This is the dark middle cloth on the thigh section of a bed deck, the surface on which the mattress lies. 4,000 a year.

Datum is the thigh hinge (x = 0, z = 0) and the bed's centre line. The foam's top is at z = 60. At the hinge end the pad leans back 21 degrees from the vertical, and its top corner is near x = 27. A pleated gusset in that fold is sewn to this cloth, and opens and closes as the thigh lifts by up to 40 degrees.

At the other end, a separate cloth over the knee is sewn on top. It starts about 60 mm short of the knee hinge, which is at x = 304. Grey side borders are sewn on top too, from y = ±635 outward.

The mattress must not slide on it when the section tilts.

Grip decides the material: a non-slip cloth, 1 mm thick, cut flat as one rectangle. All its edges disappear under or into other cloths, so none needs a hem.

It is 1,290 mm wide, which puts 10 mm under each side border for the seam. At the fold it turns down 10 mm along the leaning face, and the gusset is sewn on there. The seam then lies below the surface, where the mattress does not rub it.

Toward the knee it stays flat and stops at x = 295, 9 mm short of the hinge. That leaves about 50 mm under the knee cloth, and keeps this layer out of the joint that bends. The flat length comes to about 277 mm.

CAD program (FreeCAD, mm):

```python
"""Thigh cover."""

from math import cos, radians, sin, tan

import FreeCAD as App
import Part
from FreeCAD import Vector

CLOTH, SEAM = 1, 10
DECK_W = 1440
DECK_TOP = 62
BORDER = 85
THIGH_L = 304
THIGH_MAX = 40
UNDER_R = 7
FOLD_GAP = 1.5
CENTRE_Y = DECK_W / 2 - BORDER
COVER_TOP = DECK_TOP - CLOTH
THIGH_LEAN = THIGH_MAX / 2 + 1
COVER_Y = CENTRE_Y + SEAM

# The dark centre cloth ends under the knee cloth and turns into a fold for its seam.
lean = radians(THIGH_LEAN)
turn = radians(90 - THIGH_LEAN)
middle_z = COVER_TOP - CLOTH / 2
corner_x = middle_z * tan(lean) + (CLOTH + FOLD_GAP + CLOTH / 2) / cos(lean)
end_x = THIGH_L - 2 * CLOTH - UNDER_R
setback = UNDER_R * tan(turn / 2)
bend_x, bend_z = corner_x + setback, middle_z - UNDER_R
outer_r, inner_r = UNDER_R + CLOTH / 2, UNDER_R - CLOTH / 2


def on_bend(r, angle):
    """Point on the fold's bend, at an angle from the top towards the seam."""
    return Vector(bend_x - r * sin(angle), -COVER_Y, bend_z + r * cos(angle))


def seam_end(r):
    """Lower end of the seam, on the side of the cloth with bend radius r."""
    return on_bend(r, turn) - Vector(sin(lean), 0, cos(lean)) * (SEAM - setback)


end_top = Vector(end_x, -COVER_Y, COVER_TOP)
end_bottom = Vector(end_x, -COVER_Y, COVER_TOP - CLOTH)

profile = Part.Wire([
    Part.LineSegment(seam_end(outer_r), on_bend(outer_r, turn)).toShape(),
    Part.Arc(on_bend(outer_r, turn), on_bend(outer_r, turn / 2), on_bend(outer_r, 0)).toShape(),
    Part.LineSegment(on_bend(outer_r, 0), end_top).toShape(),
    Part.LineSegment(end_top, end_bottom).toShape(),
    Part.LineSegment(end_bottom, on_bend(inner_r, 0)).toShape(),
    Part.Arc(on_bend(inner_r, 0), on_bend(inner_r, turn / 2), on_bend(inner_r, turn)).toShape(),
    Part.LineSegment(on_bend(inner_r, turn), seam_end(inner_r)).toShape(),
    Part.LineSegment(seam_end(inner_r), seam_end(outer_r)).toShape(),
])

result = Part.Face(profile).extrude(Vector(0, 2 * COVER_Y, 0))
Part.show(result)
```
